Two upright sockets on a truck's backrest hold the legs of a removable tube hoop, which carries a signal lamp. Each stands on a horizontal steel plate, and heights here run from that plate. A round leg of 33.7 diameter enters from above and reaches down to 422; a collar on the leg rests on the socket's top at 517. Two M8 screws cross socket and leg sideways, at 447 and 492. In one of the sockets a cable comes up through a 28 mm hole in the plate and on into the leg; under the other socket the plate is closed. Someone may pull on the hoop's top, 1,107 up, with 400 N shared by both sockets. We build 1,200 trucks a year, so 2,400 sockets.

A tube does three jobs here: it takes the leg, hides the cable and bears the bending. Square tube of 40 x 2.5 has a clear inside of 35, so the 33.7 leg slides in with 0.65 a side and needs no machining. That takes tube ordered with its inner weld seam removed: left in, the seam can stand 1 mm high, and with the paint on leg and socket little or nothing would remain of the 1.3 in all. Its flat sides also give the cross screws a square seat.

At the foot, 200 N x 1,107 = 221 Nm on a section modulus of about 4,200 mm³ is 53 MPa, far below the yield of S355.

The tube is sawn to 517 and drilled through with two 9 mm holes, which leave the M8 screws 1 mm of play to find the leg's own holes. It is welded to the plate and coated with the chassis, in a darker colour. On a closed plate, the socket without the cable would hold half a litre of the wash before coating, up to its lower screw holes. So we ask the plate's designer for a 10 mm drain hole on that socket's axis; the tube is the same for both sockets. The model below holds only the tube.

The part in build123d (millimetres):

```python
"""Post."""

from math import acos, sin, tan
from build123d import *

ADD, CUT = Mode.ADD, Mode.SUBTRACT
TUBE_CORNER = 1.6  # walls, on square tube
BACK_TOP = 1008
POST = 40
POST_WALL = 2.5
POST_TOP = 1525
POST_SCREW_Z = (1455, 1500)


def moved(points, by):
    return [(p[0] + by[0], p[1] + by[1], *p[2:]) for p in points]


def box_of(x0, x1, y0, y1, r=0):
    return [(x0, y0, r), (x1, y0, r), (x1, y1, r), (x0, y1, r)]


def centred(w, h, r=0, at=(0, 0)):
    return moved(box_of(-w / 2, w / 2, -h / 2, h / 2, r), at)


def rounded(points, radii, closed):
    """Lines and arcs along the points, each corner rounded to its radius."""
    marks = []
    for k, (p, r) in enumerate(zip(points, radii)):
        if not r:
            marks.append([p])
            continue
        back, on = (points[k - 1] - p).normalized(), (points[(k + 1) % len(points)] - p).normalized()
        half = acos(back.dot(on)) / 2
        marks.append([p + back * (r / tan(half)), p + (back + on).normalized() * (r / sin(half) - r), p + on * (r / tan(half))])
    edges = []
    for mark, following in zip(marks, marks[1:] + [marks[0] if closed else None]):
        if len(mark) == 3:
            edges.append(Edge.make_three_point_arc(*mark))
        if following and (following[0] - mark[-1]).length > 1e-6:
            edges.append(Edge.make_line(mark[-1], following[0]))
    return Wire(edges)


def contour(corners, z=0):
    """A closed wire through corners (x, y) or (x, y, radius)."""
    return rounded([Vector(c[0], c[1], z) for c in corners], [c[2] if len(c) > 2 else 0 for c in corners], True)


def pad(outline, z0, z1, plane=Plane.XY, mode=ADD):
    wire = outline if isinstance(outline, Wire) else contour(outline)
    extrude(plane.offset(z0) * Face(wire), amount=z1 - z0, dir=plane.z_dir, mode=mode)


def pocket(outline, z0, z1, plane=Plane.XY):
    pad(outline, z0, z1, plane, CUT)


def bosses(d, points, z0, z1, plane=Plane.XY, mode=ADD):
    with Locations(*(plane.location * Pos(p[0], p[1], (z0 + z1) / 2) for p in points)):
        Cylinder(d / 2, abs(z1 - z0), mode=mode)


def holes(d, points, z0, z1, plane=Plane.XY):
    bosses(d, points, z0, z1, plane, CUT)


def box_section(w, h, wall, length):
    pad(centred(w, h, TUBE_CORNER * wall), 0, length)
    pocket(centred(w - 2 * wall, h - 2 * wall, (TUBE_CORNER - 1) * wall), 0, length)


def side(y):
    """Seen from the near side: x forward, y up; thickness runs from y toward -y."""
    return Plane((0, y, 0), (1, 0, 0), (0, -1, 0))


SIDE = side(0)

with BuildPart() as part:
    box_section(POST, POST, POST_WALL, POST_TOP - BACK_TOP)
    holes(9, [(0, z - BACK_TOP) for z in POST_SCREW_Z], -POST, POST, SIDE)

result = part.part
```
